This piece sets the track tension on a small robot. It lies against the inside of the hull's side plate and holds the nut end of an M3 wheel axle, which shifts 2 mm forward and back in a slot.

Datum is the axle. The floor is 8 mm below it and a guide rib 8 mm above. There is 9 mm of room inwards from the plate and 12 mm ahead of the axle. An M3 set screw with a flat tip comes from behind and below at 45 degrees, aimed at the axle's height line, its centre 4.2 mm in from the plate. In mid-travel its tip is 6 mm from the axle.

The nut is an M3 locknut, 5.5 across flats, on a 9 x 0.8 washer. Nobody can reach it with a spanner once the track is on. The track pulls the axle back with 9.8 N, and the joint stays clamped. One design for both sides of the robot, please; 50 a year.

The nut has to hold itself, so it sits in a hexagonal pocket 5.7 mm across flats. The washer slides into a 1 mm slot from the front and spreads the clamping force on a 1.6 mm wall.

The body is 15.6 mm high in its 16 mm channel, so it slides but can't turn with the nut. At the back, a 45-degree slope lies 6 mm from the axle, square to the set screw. To hold 9.8 N the screw presses with 9.8 / cos 45° = 14 N, and the guide rib takes the upward part. A second slope mirrors the first, so the same piece turned over serves the other side.

The set screw's far edge lies 5.7 mm from the plate, so I make the body 6 mm thick.

It is PETG, since it stays clamped, and printed solid. Standing on its front face, it has the washer's slot upright and needs no support there.

CAD program (CadQuery, mm):

```python
"""Axle slider."""

import math
import cadquery as cq

M3_CLEAR_D = 3.2
NUT_AF = 5.5
WASHER_D = 9
WASHER_T = 0.8
FIT = 0.2  # play between prints that push together
LEAD_IN = 0.4
AXLE_H = 11
FLOOR_T = 3
SLIDER_T, SLIDER_WALL, SLIDER_HALF_L, SLIDER_HALF_H = 6, 1.6, 7, AXLE_H - FLOOR_T - FIT
JACK_ANGLE = 45
JACK_TIP = 6

# Lies on the inside of the side plate at z = 0. The jack screw bears on one of its two slopes, so that it serves both sides
slope, tip = math.tan(math.radians(JACK_ANGLE)), JACK_TIP / math.cos(math.radians(JACK_ANGLE))
half = [(SLIDER_HALF_L, SLIDER_HALF_H), (SLIDER_HALF_H * slope - tip, SLIDER_HALF_H), (-SLIDER_HALF_L, (tip - SLIDER_HALF_L) / slope)]
slider = (
    cq.Workplane("XY")
    .polyline(half + [(x, -y) for x, y in half[::-1]])
    .close()
    .moveTo(0, 0)
    .circle(M3_CLEAR_D / 2)
    .extrude(SLIDER_T)
    .faces("<Z")
    .edges()
    .chamfer(LEAD_IN)
)
washer_slot = (  # the washer slides in from the front
    cq.Workplane("XY", origin=(0, 0, SLIDER_WALL))
    .center(SLIDER_HALF_L / 2, 0)
    .slot2D(SLIDER_HALF_L + WASHER_D + 2 * FIT, WASHER_D + 2 * FIT)
    .extrude(WASHER_T + FIT)
)
nut_pocket = (  # holds the locknut
    cq.Workplane(cq.Plane(origin=(0, 0, SLIDER_WALL), xDir=(0, 1, 0), normal=(0, 0, 1)))
    .polygon(6, (NUT_AF + FIT) / math.cos(math.radians(30)))
    .extrude(SLIDER_T)
)

result = slider.cut(washer_slot).cut(nut_pocket)
```
